This is the table of a vacuum chuck that holds 100 ± 0.5 mm wafers, on film, for dicing. We need 200 a year.

Heights are from the saw's flat stage, radii from its spigot: 30 mm h6, 10 to 11 long, 0.5 chamfer. The table sits on the stage and must not jam when lowered tilted.

- Vacuum fitting, R 1/8 taper, toward −x, axis 20.5 up. Its hexagon, 15.7 over corners, starts at radius 45.5, 2 outside the wall, and must turn freely.
- Set screw, M6 × 10, toward −y, axis 7.5 up, clamps the spigot at 3 N·m.

At 60 kPa below the room, hold the film with 150 N. The wheel pushes 10 N sideways. Support 4 mm dice; the wafer's flat lies 47.3 from the axis. The top may vary 0.03 in height and must conduct to the stage. Limits: 36 mm high, 0.48 kg. Expect water and abrasive dust.

Weight settles the outline. In 6061-T6, an 87 mm drum down to the stage weighs 0.49 kg; stepping in to a 67 mm hub gives about 0.41 kg. The drum's wall lies 2 mm inside the fitting's shoulder, and the flange starts at 29 mm, 0.65 above the turning hexagon.

Twelve ring grooves, 1.6 wide at a 3 mm pitch, give about 3,480 mm² with their crossing grooves and port: 209 N at 60 kPa. The last ends at radius 44.8, inside the wafer's flat. The port is a plain 3 mm hole and the crossing grooves open straight into it, so every die finds land. A 13 mm countersink would add about 6 N, but leave up to five whole dice with only film beneath them, and a 4 mm port would be as wide as a die.

The 5 mm cross drilling passes 6 mm above the socket, so the two never meet. The socket is 31 mm wide above its lead-in and 30.1 only from 7 mm up, so the base lands before a tilted table binds.

I turn it from bar, mill the grooves, anodise against water, then lap face and base flat and bare, so they conduct.

The model, in build123d:

```python
"""Body."""

from math import radians, tan
from build123d import *

FLANGE_D, FLANGE_H = 101, 3  # wafer chuck 100: the flat carries a wafer of up to 100.5 on film
DRUM_D, DRUM_H = 87, 16
HUB_D, HUB_H = 67, 13
DRUM_TOP = HUB_H + DRUM_H
HEIGHT = DRUM_TOP + FLANGE_H
EDGE = 0.2  # chamfer on the outside edges
ROOT_R = 1  # radius in the shoulders
SPIGOT_D, SPIGOT_PLAY = 30, 0.1  # the saw's spigot, h6, 10 to 11 long
SOCKET_D, SOCKET_DEPTH = SPIGOT_D + SPIGOT_PLAY, 12  # H8 after anodising
RELIEF_D, RELIEF_DEPTH, SEAT_Z = 31, 6, 7  # wide mouth, and a cone from there to the seat
SOCKET_LEAD = 0.8  # lead-in chamfer
GROOVE_W, GROOVE_DEPTH = 1.6, 1
RINGS, FIRST_RING_D, RING_PITCH = 12, 22, 3
RING_RADII = [FIRST_RING_D / 2 + i * RING_PITCH for i in range(RINGS)]
CENTRE_D = 3  # no countersink, and narrower than a 4 mm die, which needs land around the port
PORT_Z = 20.5  # the hexagon turns clear of the flange; the wall under the thread bears a fitter's 9 N m
PORT_D = 9.728
PORT_CORE_D, PORT_CORE_DEPTH = 8.4, 13
PORT_THREAD_DEPTH, PORT_MOUTH_D = 8, 10  # full thread, without the tap's lead
PASSAGE_D = 5  # cross drilling from the port to the centre hole
PASSAGE_DEPTH = DRUM_D / 2 + 3  # ends just past the centre hole
DRILL_POINT = 118
SCREW_Z = 7.5
SCREW_D = 6
SCREW_MOUTH_D = 6.6


def point_length(d, angle=DRILL_POINT):
    """Length of a drill's cone."""
    return d / 2 / tan(radians(angle / 2))


def drill(plane, d, depth, angle=DRILL_POINT):
    """A hole at the plane's origin, at full diameter to depth, ending in a cone."""
    with BuildPart() as hole:
        with BuildSketch(Plane(plane.origin, plane.x_dir, plane.y_dir)):
            tip = depth + point_length(d, angle)
            Polygon((0, 0), (d / 2, 0), (d / 2, depth), (0, tip), align=None)
        revolve(axis=Axis(plane.origin, plane.z_dir))
    return hole.part


face = Plane.XY.offset(HEIGHT)
port = Plane((-DRUM_D / 2, 0, PORT_Z), x_dir=(0, 0, 1), z_dir=(-1, 0, 0))
screw = Plane((0, -HUB_D / 2, SCREW_Z), x_dir=(0, 0, 1), z_dir=(0, -1, 0))
socket_r, hub_r, drum_r, flange_r = SOCKET_D / 2, HUB_D / 2, DRUM_D / 2, FLANGE_D / 2
relief_r = RELIEF_D / 2
lead_in = [(relief_r, 0)]
edges = [(hub_r, 0), (drum_r, HUB_H), (flange_r, DRUM_TOP), (flange_r, HEIGHT)]
roots = [(socket_r, SOCKET_DEPTH), (hub_r, HUB_H), (drum_r, DRUM_TOP)]
with BuildPart() as body:
    # Hub, drum, flange and socket
    with BuildSketch(Plane.XZ) as section:
        Polygon((0, SOCKET_DEPTH), (socket_r, SOCKET_DEPTH), (socket_r, SEAT_Z), (relief_r, RELIEF_DEPTH),
                (relief_r, 0), (hub_r, 0), (hub_r, HUB_H), (drum_r, HUB_H), (drum_r, DRUM_TOP),
                (flange_r, DRUM_TOP), (flange_r, HEIGHT), (0, HEIGHT), align=None)
        chamfer([section.vertices().sort_by_distance(p)[0] for p in lead_in], SOCKET_LEAD)
        chamfer([section.vertices().sort_by_distance(p)[0] for p in edges], EDGE)
        fillet([section.vertices().sort_by_distance(p)[0] for p in roots], ROOT_R)
    revolve(axis=Axis.Z)
    # Ring grooves and radial grooves
    with BuildSketch(face):
        for r in reversed(RING_RADII):
            Circle(r + GROOVE_W / 2)
            Circle(r - GROOVE_W / 2, mode=Mode.SUBTRACT)
        Rectangle(2 * RING_RADII[-1], GROOVE_W)
        Rectangle(GROOVE_W, 2 * RING_RADII[-1])
    extrude(amount=-GROOVE_DEPTH, mode=Mode.SUBTRACT)
    # Centre port, down to the cross drilling
    add(drill(face, CENTRE_D, HEIGHT - PORT_Z), mode=Mode.SUBTRACT)
    # Side port and cross drilling
    with Locations(port):
        CounterSinkHole(PORT_D / 2, PORT_MOUTH_D / 2, PORT_THREAD_DEPTH, 90)
    add(drill(port, PORT_CORE_D, PORT_CORE_DEPTH), mode=Mode.SUBTRACT)
    add(drill(port, PASSAGE_D, PASSAGE_DEPTH), mode=Mode.SUBTRACT)
    # Set screw's thread, through to the socket
    with Locations(screw):
        CounterSinkHole(SCREW_D / 2, SCREW_MOUTH_D / 2, hub_r, 90)

result = body.part
```
